At the foot of a loader's vertical ram, one part must present a standard face for the customer's gripper. Datum: ram axis, with x and y in the face (mm).

- Gripper: M8 screws at the corners and side middles of a 200 square, put in from above; 6 mm dowels at (-80, -80) and (80, 80), entering 10 at most.
- Ram end, 90 square: M6 threads at (±36, ±36); 6 mm dowels at (-40, -26), (40, 26).
- Four blocks round the ram, each 90 wide, reaching 85 from the axis: M8 threads at (±65, ±14) and (±14, ±65).
- Nothing may stand proud of the gripper's face.
- Load: 30 kg with upward acceleration, 450 N, possibly on one corner.
- The gripper returns to its place after removal.
- Annual need: 200.

The gripper's outer screws are at 100 mm, 15 mm beyond the blocks, so their heads can be reached from above. A 240 mm square leaves 20 mm from those holes to the edge.

All twelve screws that hold the plate enter from the gripper's side, with sunk heads. The deepest counterbore is 8.5 mm; in 15 mm plate that leaves 6.5 mm under an M8 head. Stress asks for less: 450 N on one corner hole, 78 mm out from the ram's corner, gives 35 N m, or about 5 MPa across the diagonal.

It is milled from 6061-T6, gripper face first, since that face is the reference. Two reamed dowel holes set the plate to the ram. A blind hole and a blind slot, far apart on a diagonal, bring the gripper back to its place. They are 226 mm apart, while plate and gripper are reamed separately: with two round holes, a few hundredths of a millimetre between their spacings would jam the second dowel. So the one at (80, 80) is a slot, 6 H7 wide and 7 mm long, along the diagonal. And in a hole 10 mm deep, a dowel that enters the full 10 mm would meet the bottom, where the reamer's lead leaves the hole tight: both are 11.5 mm deep, which leaves 3.5 mm of plate. The gripper's eight screws pass through plain 9 mm holes.

The part in FreeCAD (millimetres):

```python
"""Tool plate."""

import FreeCAD as App
import Part
from FreeCAD import Vector

CLEARANCE = {3: 3.4, 4: 4.5, 5: 5.5, 6: 6.6, 8: 9, 10: 11, 16: 17}
COUNTERBORE = {5: 9.5, 6: 11, 8: 14}
SINK = {5: 8.5, 6: 7, 8: 8.5}  # depth of the counterbores
DOWEL, DOWEL_IN, DOWEL_SPARE = 6, 10, 1.5  # ISO 8735; how far it enters the second piece; room under it
RAM = 90
RAM_DOWELS = [(-40, -26), (40, 26)]  # locate the tool plate
TOOL, TOOL_T, TOOL_GRID, TOOL_DOWEL_AT = 240, 15, 100, 80
TOOL_HOLES = [(x * TOOL_GRID, y * TOOL_GRID) for y in (-1, 0, 1) for x in (-1, 0, 1) if x or y]
TOOL_DOWELS = [(-TOOL_DOWEL_AT, -TOOL_DOWEL_AT), (TOOL_DOWEL_AT, TOOL_DOWEL_AT)]  # locate the gripper: a round hole, then a slot
TOOL_SLOT = 7  # its length, along the diagonal; H7 across
RAM_END_SCREWS = [(x, y) for y in (-36, 36) for x in (-36, 36)]
STOP_T = 40
STOP_FEET = [(-14, STOP_T / 2), (14, STOP_T / 2)]  # along the block, from the ram
TOOL_FEET = [p for u, v in STOP_FEET for w in (RAM / 2 + v, -RAM / 2 - v) for p in ((w, u), (u, w))]


def hole(point, diameter, depth=TOOL_T):
    """A hole's cutter, from the plate's underside up."""
    x, y = point
    return Part.makeCylinder(diameter / 2, depth, Vector(x, y, 0))


def counterbored(point, m):
    return hole(point, CLEARANCE[m]).fuse(hole(point, COUNTERBORE[m], SINK[m])).removeSplitter()


def slot(point, length, width, depth, angle):
    x, y = point
    a, r = (length - width) / 2, width / 2
    outline = Part.Wire([
        Part.LineSegment(Vector(-a, -r, 0), Vector(a, -r, 0)).toShape(),
        Part.Arc(Vector(a, -r, 0), Vector(a + r, 0, 0), Vector(a, r, 0)).toShape(),
        Part.LineSegment(Vector(a, r, 0), Vector(-a, r, 0)).toShape(),
        Part.Arc(Vector(-a, r, 0), Vector(-a - r, 0, 0), Vector(-a, -r, 0)).toShape(),
    ])
    solid = Part.Face(outline).extrude(Vector(0, 0, depth))
    solid.Placement = App.Placement(Vector(x, y, 0), App.Rotation(Vector(0, 0, 1), angle))
    return solid


plate = Part.makeBox(TOOL, TOOL, TOOL_T, Vector(-TOOL / 2, -TOOL / 2, 0))
cutters = [hole(p, CLEARANCE[8]) for p in TOOL_HOLES]
cutters += [counterbored(p, 8) for p in TOOL_FEET]
cutters += [counterbored(p, 6) for p in RAM_END_SCREWS]
cutters.append(hole(TOOL_DOWELS[0], DOWEL, DOWEL_IN + DOWEL_SPARE))
# the slot gives way to the gripper's own dowel spacing
cutters.append(slot(TOOL_DOWELS[1], TOOL_SLOT, DOWEL, DOWEL_IN + DOWEL_SPARE, 45))
cutters += [hole(p, DOWEL) for p in RAM_DOWELS]

result = plate.cut(cutters).removeSplitter()
Part.show(result)
```
